The rear hand holds a rescue spreader by this part, which also brings the return oil back to the hose.

Datum: its front face. The valve block enters there with a 34.9 mm spigot carrying an O-ring, 6.5 mm long, then an M33x1.5 thread. Its end must come to rest 19.5 mm in, because that sets the play of the control ring just ahead of the front face. Oil leaves the block's end through ports that reach 13.75 mm from the axis. At the rear comes an end cap: a 43.9 mm spigot with an O-ring, 6.5 mm long, then M42x1.5 to 18 mm. A 10 mm tube runs along the axis between the two.

Return pressure can rise to 8 MPa before a safety valve opens. Cost matters here more than strength. It's held in wet gloves outdoors; 400 a year.

A low load allows a cheap alloy. The wall is thinnest round the 44 mm rear mouth: 8 MPa x (55² + 44²) / (55² - 44²) = 36 MPa. 6061-T6 bears that easily, and anodising protects it.

The grip is a plain tube, 55 mm across and 67.5 mm long. Inside, a shoulder 3 mm thick stops the valve block at exactly 19.5 mm. Its 28 mm hole clears the block's ports by 0.25 mm. Behind it the bore opens to 39 mm, which leaves the oil a wide path round the tube and takes out metal.

Both ends follow one pattern: a smooth mouth 7 mm deep for the O-ring, then the thread, then a 3.15 mm relief so that the threading tool can run out. A small cone at each mouth lets the O-ring enter without being cut.

It is turned from bar in two chuckings, one from each end.

The part in CadQuery (millimetres):

```python
"""Grip."""

from math import radians, tan
import cadquery as cq

BARREL_SEAM = 206
LEAD_ANGLE = 30
VALVE_L = 88.5
REGISTER = 3.5
BLOCK_D = 35
BLOCK_L = 58
BLOCK_THREAD = 33
END_PLAY = 0.3
RING_L = 34.4
GRIP_D = 55
GRIP_L = 67.5
GRIP_BORE, GRIP_THROAT, THROAT_L, GRIP_MOUTH = 39, 28, 3, 7
END_D = 44
GRIP_THREAD = 42
BLOCK_X, RING_X = BARREL_SEAM + VALVE_L - REGISTER, BARREL_SEAM + VALVE_L + END_PLAY
GRIP_X = RING_X + RING_L + END_PLAY
GRIP_STOP = BLOCK_X + BLOCK_L - GRIP_X

lead_in = 0.6 / tan(radians(LEAD_ANGLE))

# Half section: distance along X, radius
profile = [
    # block end
    (0, BLOCK_D / 2 + 0.6),
    (lead_in, BLOCK_D / 2),
    (GRIP_MOUTH, BLOCK_D / 2),
    (GRIP_MOUTH, BLOCK_THREAD / 2),
    (GRIP_STOP - 3.15, BLOCK_THREAD / 2),
    (GRIP_STOP - 3.15, (BLOCK_THREAD + 0.5) / 2),
    (GRIP_STOP, (BLOCK_THREAD + 0.5) / 2),
    # throat and bore
    (GRIP_STOP, GRIP_THROAT / 2),
    (GRIP_STOP + THROAT_L, GRIP_THROAT / 2),
    (GRIP_STOP + THROAT_L, GRIP_BORE / 2),
    (GRIP_L - GRIP_STOP, GRIP_BORE / 2),
    # far end
    (GRIP_L - GRIP_STOP, (GRIP_THREAD + 0.5) / 2),
    (GRIP_L - GRIP_STOP + 3.15, (GRIP_THREAD + 0.5) / 2),
    (GRIP_L - GRIP_STOP + 3.15, GRIP_THREAD / 2),
    (GRIP_L - GRIP_MOUTH, GRIP_THREAD / 2),
    (GRIP_L - GRIP_MOUTH, END_D / 2),
    (GRIP_L - lead_in, END_D / 2),
    (GRIP_L, END_D / 2 + 0.6),
    # chamfered outside
    (GRIP_L, GRIP_D / 2 - 0.5),
    (GRIP_L - 0.5, GRIP_D / 2),
    (0.5, GRIP_D / 2),
    (0, GRIP_D / 2 - 0.5),
]

grip = cq.Workplane("XY").polyline(profile).close().revolve(360, (0, 0, 0), (1, 0, 0))

result = grip
```
